This is the tool plate of a dispensing robot. It goes up and down with the syringe and a camera.

Heights are above the needle's tip; x is from the needle's axis.

- Behind it, in one plane 26 behind the needle's axis, lie two rail carriages and a nut arm. The carriages are centred at heights 101 and 144, each with M3 threads at x ±12.5, ±10 from its centre. The arm spans x -32 to -24 and heights 79 to 103, and takes M4. It is moved by a ball nut, whose screw stands 65 behind the needle's axis.
- In front are two syringe holders, each 12 high, from 37 and from 116.5. Each has two M4 threads in its back, at x ±15.
- On the right edge sits a camera with two M3 screws 30 apart, centred at height 64.
- At the lowest position, conveyor rails reach a height of 8.
- Load: 3 kg at the needle's axis, braked at 9 m/s².
- 100 a year.

Screws enter this plate from three directions, and that sets its thickness more than the load does. The payload pulls with 3 x (9.8 + 9) = 56 N. The carriages run freely up and down, so the ball nut holds this pull, 65 mm behind the needle. The carriages, 43 mm apart, keep the plate from tilting with 56 x 65 / 43 = 85 N each.

The plate is 8 mm 6061. From the front, M3 heads sink 3.3 mm, so they end below the face that the holders sit on. From behind, the holders' M4 heads sink 4.5 mm, because the upper pair faces the carriages. The camera's M3 threads go into the right edge with 2.5 mm of metal on each side.

It is 139 high, from 22 above the tip, which keeps it 14 mm over the conveyor rails. Only the nut arm needs the left side, so the plate is 61 wide there and slopes in to 50 below it. That saves moving weight. It is milled, because the carriages need a flat back.

The model, in build123d:

```python
"""Z slide. The tool plate: syringe holders in front, the camera on its right edge.

x is from the needle's axis, y from the Z screw's axis, 65 behind the needle's, and z from the bench, with the needle's tip at TIP_Z = 235.
"""

from build123d import *

UP = (0, 0, 1)
RIGHT = (1, 0, 0)
LEFT = (-1, 0, 0)
BACK = (0, 1, 0)
FRONT = (0, -1, 0)
BOTH = (-1, 1)
PITCH = {3: 0.5, 4: 0.7, 5: 0.8, 10: 1.5}
CLEAR = {3: 3.4, 4: 4.5, 5: 5.5}
HEAD_ROOM = {3: 6.5, 4: 7.5, 5: 9.5}
MINI_15 = dict(w=15, h=10, waist=12.6, pitch=40, m=3, sink=4.5, top=16, gap=4, wide=32, long=42.1, steel=26.7, along=20, across=25, deep=4)
NUT_12 = dict(d=12, body=24, long=24, flange=40, flats=30, thick=8, pcd=32, m=4)
BUFFER_T = 5
Z_OVERRUN = 5
Z_RAISED = 35
Z_BODY_Z = (269, 436)
Z_BLOCKS_Z = (301 + Z_RAISED, 344 + Z_RAISED)
NUT_ARM_Z, NUT_ARM_X = [Z_BODY_Z[0] + BUFFER_T + Z_OVERRUN + Z_RAISED + z for z in (0, NUT_12["long"])], (-32, -24)
SLIDE_X, SLIDE_Y, SLIDE_Z = (-35, 26), (-47, -39), (222 + Z_RAISED, 361 + Z_RAISED)
NUT_ARM_SCREWS = [(sum(NUT_ARM_X) / 2, NUT_ARM_Z[0] + z) for z in (6, 18)]
TIP_Z = 200 + Z_RAISED
SEAT_Z, CLAMP_Z, HOLDER_H, HOLDER_PITCH = TIP_Z + 37, TIP_Z + 116.5, 12, 30
CAMERA_Z, CAMERA_PITCH = TIP_Z + 64, 30


def at(origin, way=UP, x=None):
    """A place whose z points along way."""
    return Location(Plane(origin, x_dir=x or (BACK if way[0] else RIGHT), z_dir=way))


def boss(points, way, d, length, mode=Mode.ADD):
    with Locations(*[at(p, way) for p in points]):
        Cylinder(d / 2, length, align=(Align.CENTER, Align.CENTER, Align.MIN), mode=mode)


def drill(points, way, d, depth):
    boss(points, way, d, depth, Mode.SUBTRACT)


def tap(points, way, m, depth):
    """A blind thread; the core hole goes two pitches deeper."""
    drill(points, way, m, depth)
    drill(points, way, m - PITCH[m], depth + 2 * PITCH[m])


def counterbore(points, way, m, sink, depth):
    drill(points, way, CLEAR[m], depth)
    drill(points, way, HEAD_ROOM[m], sink)


def outline(plane, *corners):
    """A face through corners (u, v) or (u, v, radius)."""
    if sum(a[0] * b[1] - b[0] * a[1] for a, b in zip(corners, corners[1:] + corners[:1])) < 0:
        corners = corners[::-1]
    with BuildSketch(plane) as sketch:
        Polygon(*[c[:2] for c in corners], align=None)
        for u, v, *radius in corners:
            if radius:
                fillet(sketch.vertices().sort_by_distance((u, v, 0))[0], radius[0])
    return sketch.sketch


def square(along, across):
    return [(s * along / 2, t * across / 2) for s in BOTH for t in BOTH]


MINI_HOLES = square(MINI_15["across"], MINI_15["along"])

front, t = SLIDE_Y[0], SLIDE_Y[1] - SLIDE_Y[0]
with BuildPart() as slide:
    extrude(outline(Plane.XZ.offset(-front), (-24, SLIDE_Z[0], 3), (SLIDE_X[1], SLIDE_Z[0], 3), (SLIDE_X[1], SLIDE_Z[1], 3), (SLIDE_X[0], SLIDE_Z[1], 3),
                    (SLIDE_X[0], NUT_ARM_Z[0] - 4, 6), (-24, NUT_ARM_Z[0] - 24, 8)), -t)
    counterbore([(u, front, z + v) for z in Z_BLOCKS_Z for u, v in MINI_HOLES], BACK, 3, 3.3, t)
    counterbore([(x, front, z) for x, z in NUT_ARM_SCREWS], BACK, 4, 4.5, t)
    counterbore([(s * HOLDER_PITCH / 2, front + t, z + HOLDER_H / 2) for s in BOTH for z in (SEAT_Z, CLAMP_Z)], FRONT, 4, 4.5, t)
    tap([(SLIDE_X[1], front + t / 2, CAMERA_Z + s * CAMERA_PITCH / 2) for s in BOTH], LEFT, 3, 7)

result = slide.part
```
